The back left corner of a band saw's coolant pan lies under the vise cylinder and needs a fixed cover against oil drips and chips. Measured from the inner faces of the left and back walls and from the deck's top, the pan's rim is a 3 mm upright strip 28 mm high; its front face stands 453.5 mm from the back wall, and it runs 357 mm out from the left wall before it turns forward. A splash guard stands 378 mm from the left wall, both walls rise 55 mm above the deck, the left one up to 466 mm from the back wall, and 300 covers are needed a year.

Nothing loads this cover beyond chips and a resting hand, so one bent sheet with a strip on it will do. I use 3 mm S235, laser-cut, bent once and welded into the stand before painting. The top lies on the 28 mm rim and runs back to the back wall, and its left end is welded to the side wall, except for the front 11.5 mm, which stand ahead of the wall's raised part. The 8.5 mm gap behind the flange there opens only into the space in front of the rim. The front edge turns down to the deck with a 3 mm inside radius. The flange stands 21 mm in front of the rim, so it reaches the deck without meeting the rim.

The cover is 333 mm long from the left wall. It stops 24 mm before the rim's corner and 45 mm before the splash guard, so it needs no notch. Its top is level, so drips stay there until they are wiped off or run over an edge. I accept that for a cover with one bend at the right end, where they fall into the pan. Over the front edge, though, they would land 24 mm outside the rim and could run off the deck onto the floor. So a strip 3 mm thick, 10 mm high and 333 mm long stands upright on the top above the rim, welded on with a continuous seam that also closes it to the side wall. Drips that land on the 24 mm in front of the strip still run to the deck outside the rim, where they would fall without the cover too.

CAD program (CadQuery, mm):

```python
"""Drip cover.

x runs from the outer face of the stand's left wall, y from the stand's front and z from its foot.
The inner faces of the left and back walls are at x = 4 and y = 666, the deck's top at z = 450.
"""

import cadquery as cq

STAND_W = 670
WALL = 4
DECK_Z = 450
PAN_Y, PAN_H = 190, 31
RIM_Y, STRIP_H = 214, 10  # middle of the rim under the cover; height of the strip above it

t = 3
length = 333
top = DECK_Z + PAN_H - 1.5

# Sheet bent along a middle line, with an inside radius of one thickness
y_out, y_in = PAN_Y - t / 2, PAN_Y + t / 2
z_out, z_in = top + t / 2, top - t / 2
x_mid = WALL + length / 2

cover = (
    cq.Workplane("YZ")
    .workplane(offset=WALL)
    .polyline([
        (y_out, DECK_Z),
        (y_in, DECK_Z),
        (y_in, z_in),
        (STAND_W - WALL, z_in),
        (STAND_W - WALL, z_out),
        (y_out, z_out),
    ])
    .close()
    .extrude(length)
    .edges(cq.selectors.NearestToPointSelector((x_mid, y_in, z_in)))
    .fillet(t)
    .edges(cq.selectors.NearestToPointSelector((x_mid, y_out, z_out)))
    .fillet(2 * t)
)

# Upright strip above the rim, which keeps oil from the front edge
strip = (
    cq.Workplane("XY")
    .box(length, t, STRIP_H, centered=(False, False, False))
    .translate((WALL, RIM_Y - t / 2, z_out))
)

result = cover.union(strip)
```
